This closes the back of a robot wrist's gearbox, carries the output hub's second bearing and keeps grease away from an angle sensor outside.

Origin on the hub's axis, at the face against the housing; z into the housing; mm.

- Housing: chamber 80 diameter. Outline corners (−100, −6), (−38, −50), (50, −50), (50, 64), (−100, 64). M4 threads at (−36, −34), (34, −34), (43, 20), (−88, 12).
- Bearing: 17 × 35 × 10, from z −1 to 9; inner ring 24 outside. It takes 1 kN radially but must float endwise.
- Hub's nose: 15 diameter, running out to z −13, with a 15 × 26 × 5 shaft seal.
- Sensor cap: seats at z −10, bore 54, outside 72, four M3 screws on 63 at 45 degrees.
- The sensor must stay centred on the hub.
- Three a year.

Everything here must share the hub's axis, so the cover is milled from 6061 plate, with the spigot and the bearing's seat cut in one set-up.

- A 79.9 mm spigot, 3 mm high, centres it in the chamber. Across its width the bearing's 1 kN presses with only 4 MPa.
- The bearing sits in a 47 mm boss that reaches 9 mm into the housing. The seat is 10.2 mm deep, which gives the outer ring 0.2 mm of float. A relief behind it lets the inner ring run free.
- On the outside, a second spigot of 53.95 mm reaches to z −13. It centres the sensor's cap and holds the shaft seal, so the grease ends before the sensor's room.
- The cap's M3 threads lie over the chamber. They are 7.5 mm deep in the 10 mm plate and end blind, so they can't leak.

The outline follows the housing.

The part in CadQuery (millimetres):

```python
"""Wrist cover."""

import cadquery as cq

PITCH = {2.5: 0.45, 3: 0.5, 4: 0.7, 5: 0.8, 6: 1, 8: 1.25, 10: 1.5, 12: 1.75, 16: 1.5, 20: 1.5, 24: 1.5}
CLEAR = {2.5: 2.9, 3: 3.4, 4: 4.5, 5: 5.5, 6: 6.6, 8: 9, 10: 11, 12: 12.5}
BEARINGS = {"7000": (10, 15.1, 26, 8), "30203": (17, 26, 40, 13.25), "32005": (25, 33, 47, 15), "6003": (17, 24, 35, 10),
            "6205": (25, 35, 52, 15), "6006": (30, 42, 55, 13), "6207": (35, 46, 72, 17), "32914": (70, 82, 100, 20)}
END_FLOAT = 0.2  # between a ball bearing's outer ring and the shoulder that doesn't locate it
RING_PLAY = 0.1  # round a bearing or a cover that is bolted down
COVER_T = 10
PILOT = 3
NOSE_SEAL = (15, 26, 5)
SHIM_T = 1.5
PORT_D = 54
PORT_CIRCLE = 63
PORT_Z = -COVER_T - PILOT  # the end of the cover's outer spigot, and of the hub

depth = 104
worm_z = -83
chamber = 80
hub_l = 21
tail = "6003"
outline = [(-100, -6, 6), (-38, -50, 20), (50, -50, 30), (50, 64, 4), (-100, 64, 2)]
cover_m = 4
cover_holes = [(-36, -34), (34, -34), (43, 20), (-88, 12)]

hub_end = worm_z - hub_l / 2
tail_top = hub_end - SHIM_T
tail_end = tail_top - BEARINGS[tail][3]

_, inner, seat, _ = BEARINGS[tail]
top, shoulder = tail_top + depth, tail_end + depth - END_FLOAT


def rod(d, z0, z1):
    return cq.Workplane("XY", origin=(0, 0, z0)).circle(d / 2).extrude(z1 - z0)


part = cq.Workplane("XY").polyline([(x, y) for x, y, _ in outline]).close().extrude(-COVER_T)
for x, y, r in outline:
    part = part.edges("|Z").edges(cq.selectors.NearestToPointSelector((x, y, -COVER_T / 2))).fillet(r)

part = (
    part.union(rod(chamber - RING_PLAY, 0, PILOT))
    .union(rod(seat + 12, PILOT, top))
    .union(rod(PORT_D - 0.05, PORT_Z, -COVER_T))
)

# bearing seat, relief and shaft hole
part = part.cut(rod(seat, shoulder, top))
part = part.cut(rod(inner + 4, shoulder - 0.5, shoulder))  # the inner ring runs free
part = part.cut(rod(NOSE_SEAL[0] + 3, PORT_Z, top))
part = part.cut(rod(NOSE_SEAL[1], PORT_Z, PORT_Z + NOSE_SEAL[2]))

# lead-ins for the bearing and the seal
part = part.faces(">Z").edges(cq.selectors.RadiusNthSelector(0)).chamfer(0.5)
part = part.faces("<Z").edges(cq.selectors.RadiusNthSelector(0)).chamfer(0.5)

# blind threads, and the core holes that run on past them
for d, deep in ((3, 7.5), (round(3 - PITCH[3] + 0.01, 1), 7.5 + 2.5 * PITCH[3])):
    part = part.cut(
        cq.Workplane("XY", origin=(0, 0, -COVER_T))
        .polarArray(PORT_CIRCLE / 2, 45, 360, 4)
        .circle(d / 2)
        .extrude(deep)
    )

part = part.cut(
    cq.Workplane("XY").pushPoints(cover_holes).circle(CLEAR[cover_m] / 2).extrude(-COVER_T)
)

result = part
```
